Needed: one side of a two-part cover for the mount and wiring under a drone's lift motor. Datum: motor axis crossing arm axis; x toward the aircraft, z up. This part covers y < 0 and meets its partner at y = 0.

- Mount: an 8 mm wing, z = 35.4 to 43.4, x = -35 to 35, ending at y = -56, with an M4 thread there at x = 20, z = 39.4.
- Partner: joined below the arm by two 2.9 mm self-tapping screws along y, at x = ±13, z = -40, one driven from each side.
- Above: a fixed ring of 68.6 mm radius reaches down to z = 48.2 and must pass through; the rotor turns from z = 57.4 up.
- Inboard: an opening for the 60 mm arm, for the mount's clamp round it and for leads out to about y = -66. The clamp is 67 mm across, has a crown 28 mm wide up to z = 36.5, and runs to x = 52. Leads loop about 80 mm outboard of the axis.
- Keep branches and wash jets off the leads. It carries no flight load.
- 20,000 a year, outdoors, -10 to 40 °C.

The cover carries no lift, but must survive knocks and chemicals at low mass. Injection moulded PA6-GF30 with a 2.4 mm wall suits that, and 20,000 a year pays for the mould.

The halves meet on the arm's middle plane, so the mould opens sideways and the screw well, rib and bosses all draw in that direction. The motor opening is struck from a centre 4 mm beyond that plane, which gives its ends 3° of draft. It clears the fixed ring by 1 mm at the side.

One M4 screw holds the shell to the wing, in a well that narrows from 12.4 mm below its bevel to 10.7 mm at its floor. Alone it would let the shell tilt, so a rib at x = -20 straddles the wing with a slot of 8.3 mm. Below the arm, the boss at x = 13 passes a screw into the partner, and a 12 mm long boss at x = -13 receives the partner's screw.

The skin is faceted, with edges rounded to 7 mm, and has a shallow panel sunk in its side.

The model, in CadQuery:

```python
"""Near guard."""

import math
import cadquery as cq

FOOT_Z = 43.4  # the motor's foot
WING_OUT = 56
WING_T = 8
TROUGH_OUT = 68.6
GUARD_EDGE = 7
GUARD_WALL, GUARD_OPENING = 2.4, TROUGH_OUT + 1
FACETS = [((0, 0, 52.5), (-50, 0, 52.5), (0, 60, 51.5)), ((0, 0, -38), (-50, 0, -38), (0, 55, -37)),  # top, bottom
          ((-105, 0, 22), (-103, 36, 22), (-103, 0, -14)), ((-105, 0, 22), (-103, 36, 22), (-102, 0, 36)),  # nose
          ((-102, 0, 36), (-100, 34, 36), (-82, 0, 52.5)), ((-103, 0, -14), (-101, 36, -14), (-81, 0, -38)),
          ((-103, 38, 22), (-67, 75, 22), (-69, 69, -12)), ((-101, 36, 34), (-63, 75, 34), (-48, 68, 52)), ((-101, 36, -14), (-70, 68, -14), (-70, 48, -37)),  # cheeks
          ((-67, 75, 25), (28, 77, 25), (-69, 70, -10)), ((-67, 75, 25), (28, 77, 25), (28, 76, 42)), ((-62, 75, 37), (28, 77, 41), (28, 69, 52)),  # side
          ((-69, 70, -10), (28, 72, -10), (28, 68, -29)), ((-68, 61, -29), (30, 68, -29), (30, 56, -37)), ((28, 77, 36), (51, 73, 36), (34, 65, -29)),
          ((54, 0, 33), (50, 70, 33), (51, 0, 52)), ((54, 0, 33), (50, 70, 33), (37, 0, -38)),  # the shoulder behind the motor, and the slanted rear
          ((13, 58, -37), (35, 30, -38), (36, 67, -20)), ((5, 66, -31), (30, 68, -24), (22, 55, -35))]  # its lower corner
SIDE_FACET = FACETS[9]
MOUTH = [(-3, -34.8, 0), (30, -32.5, 20), (62, -18, 12), (67.5, 31, 5), (44, 33, 4), (44, 42, 4), (52, 48, 0), (52, 90, 0), (-3, 90, 0)]  # y, z and radius of the rear opening's corners; the skin rolls in to it and leaves a rim
MOUTH_X, OPENING_Z, OPENING_LEAN = 26, 47, 4  # each half of the motor's opening is struck from beyond the middle, so that its ends lean 3 degrees
PANEL, PANEL_FLOOR, PANEL_DEPTH = [(-80, 23), (25, 23), (7, -9), (-80, -9)], [(-79, 21), (17, 21), (1, -7), (-79, -7)], 1.5  # sunk in the side, with a broad ramp at its slanted rear end
CORNER_FACET = ((-57, 73.2, 21), (-73, 68.5, 21), (-57, 69.2, -7))  # the panel's floor turns the corner and runs out on the cheek
CORNER, CORNER_FLOOR, CORNER_DEPTH = [(-86, 24), (-48, 24), (-48, -10), (-86, -10)], [(-85, 21), (-49, 21), (-49, -7), (-85, -7)], 6
WELL_X, WELL_Z, WELL_D, WELL_BEVEL_Y = 20, FOOT_Z - WING_T / 2, 13, 74.5
GUARD_RIB_X = -20  # straddles the mount's wing
KEEL_X, KEEL_Z, KEEL_D, KEEL_L = 13, -40, 8, 12  # two bosses underneath
CLEAR = {2: 2.4, 3: 3.4, 4: 4.5, 5: 5.5, 6: 6.6, 8: 8.4}


def rounded(points):
    """An outline whose corners (x, y, radius) each have a radius of their own."""
    corners = [(x, y) for x, y, _ in points]
    sketch = cq.Sketch().polygon(corners + corners[:1])
    for x, y, radius in points:
        if radius:
            sketch = sketch.vertices(cq.selectors.NearestToPointSelector((x, y, 0))).fillet(radius).reset()
    return sketch


def drafted(x, z, d, y0, y1, draft=1.5):
    """A boss or core pin along y, d across at y0, that narrows toward y1."""
    length = abs(y1 - y0)
    return cq.Solid.makeCone(d / 2, d / 2 - length * math.tan(math.radians(draft)), length,
                             cq.Vector(x, y0, z), cq.Vector(0, math.copysign(1, y1 - y0), 0))


def pin(x, z, d, length):
    """A straight cylinder from the middle plane toward +y."""
    return cq.Workplane("XZ", origin=(x, 0, z)).circle(d / 2).extrude(-length)


def facet_plane(points, inset=0):
    """The outward plane of a facet, moved inward by inset."""
    a, b, c = (cq.Vector(*p) for p in points)
    normal = (b - a).cross(c - a).normalized()
    if normal.dot(a - cq.Vector(-25, 0, 8)) < 0:
        normal = normal * -1
    return cq.Plane(origin=a - normal * inset, normal=normal)


def on_facet(facet, points, inset):
    """The outline (x, z) on a facet of the guard's side."""
    plane = facet_plane(facet, inset)
    n = plane.zDir
    return cq.Wire.makePolygon(
        [cq.Vector(x, (plane.origin - cq.Vector(x, 0, z)).dot(n) / n.y, z) for x, z in points], close=True)


def grown(points, inset):
    """A recess's outline on the wall's inner side."""
    middle = sum(x for x, _ in points) / len(points)
    return [(x + math.copysign(inset, x - middle) * 0.6, z + math.copysign(inset, z) * 0.6) for x, z in points]


def guard_body(inset=0):
    """The +y half of the faceted body with its edges rounded, inset from the skin."""
    core = cq.Workplane("XY", origin=(-30, -20, 8)).box(180, 120, 110, centered=(True, False, True))
    for facet in FACETS:
        core = core.cut(cq.Workplane(facet_plane(facet, GUARD_EDGE)).rect(600, 600).extrude(300))
    hollow = core.solids().val().shell([], GUARD_EDGE - inset)
    skin = max(hollow.Shells(), key=lambda s: s.Area())
    panel = cq.Solid.makeLoft([on_facet(SIDE_FACET, grown(PANEL, inset), inset - 0.3),
                               on_facet(SIDE_FACET, grown(PANEL_FLOOR, inset), inset + PANEL_DEPTH)])
    corner = cq.Solid.makeLoft([on_facet(CORNER_FACET, grown(CORNER, inset), inset - CORNER_DEPTH),
                                on_facet(CORNER_FACET, grown(CORNER_FLOOR, inset), inset)])
    return (
        cq.Workplane(obj=cq.Solid.makeSolid(skin))
        .cut(cq.Workplane("XZ").rect(600, 600).extrude(100))
        .cut(cq.Workplane(obj=panel))
        .cut(cq.Workplane(obj=corner))
    )


def guard_openings():
    """For the motor above, and for the tube and the leads behind."""
    motor = cq.Workplane("XY", origin=(0, -OPENING_LEAN, OPENING_Z)).circle(GUARD_OPENING + OPENING_LEAN).extrude(50)
    mouth = cq.Workplane("YZ", origin=(MOUTH_X, 0, 0)).placeSketch(rounded(MOUTH)).extrude(80)
    return motor.union(mouth)


def guard_fittings():
    """The screw's well and the rib, as far as the middle of the wall."""
    rib_h = FOOT_Z + 3 - 29
    rib = (
        cq.Workplane("XZ", origin=(GUARD_RIB_X, WING_OUT - 3, 29 + rib_h / 2))
        .rect(2 * 0.6, rib_h + 2 * 0.6)
        .workplane(offset=-(80 - (WING_OUT - 3)))
        .rect(2 * 0.9, rib_h + 2 * 0.9)
        .loft(combine=True)
    )
    wing = cq.Workplane("XY", origin=(GUARD_RIB_X, WING_OUT - 5, WELL_Z)).box(4, 10, WING_T + 0.3)
    return (
        cq.Workplane(obj=drafted(WELL_X, WELL_Z, WELL_D + 4.2, 80, WING_OUT, 3))
        .union(rib)
        .cut(wing)
        .intersect(guard_body(GUARD_WALL / 2))
    )


def guard_shell(head_x):
    """The +y half. The keel screw at head_x goes in from this side; the other one bites in this half."""
    return (
        guard_body()
        .cut(guard_body(GUARD_WALL))
        .cut(guard_openings())
        .union(guard_fittings())
        .cut(drafted(WELL_X, WELL_Z, WELL_D, 80, WING_OUT + GUARD_WALL, 3))
        .cut(drafted(WELL_X, WELL_Z, WELL_D - 0.8 + 2 * (80 - WELL_BEVEL_Y), 80, WELL_BEVEL_Y, 45))
        .cut(pin(WELL_X, WELL_Z, CLEAR[4], 80))
        .union(drafted(head_x, KEEL_Z, KEEL_D, 0, 4, 1))
        .cut(pin(head_x, KEEL_Z, 3.2, 4))
        .cut(drafted(head_x, KEEL_Z, 7.2, 65, 4, 0.6))
        .union(drafted(-head_x, KEEL_Z, KEEL_D - 1, 0, KEEL_L, 1))
        .cut(drafted(-head_x, KEEL_Z, 2.45, 0, KEEL_L - 1.5, 0.6))
    )


result = guard_shell(KEEL_X).mirror("XZ")
```
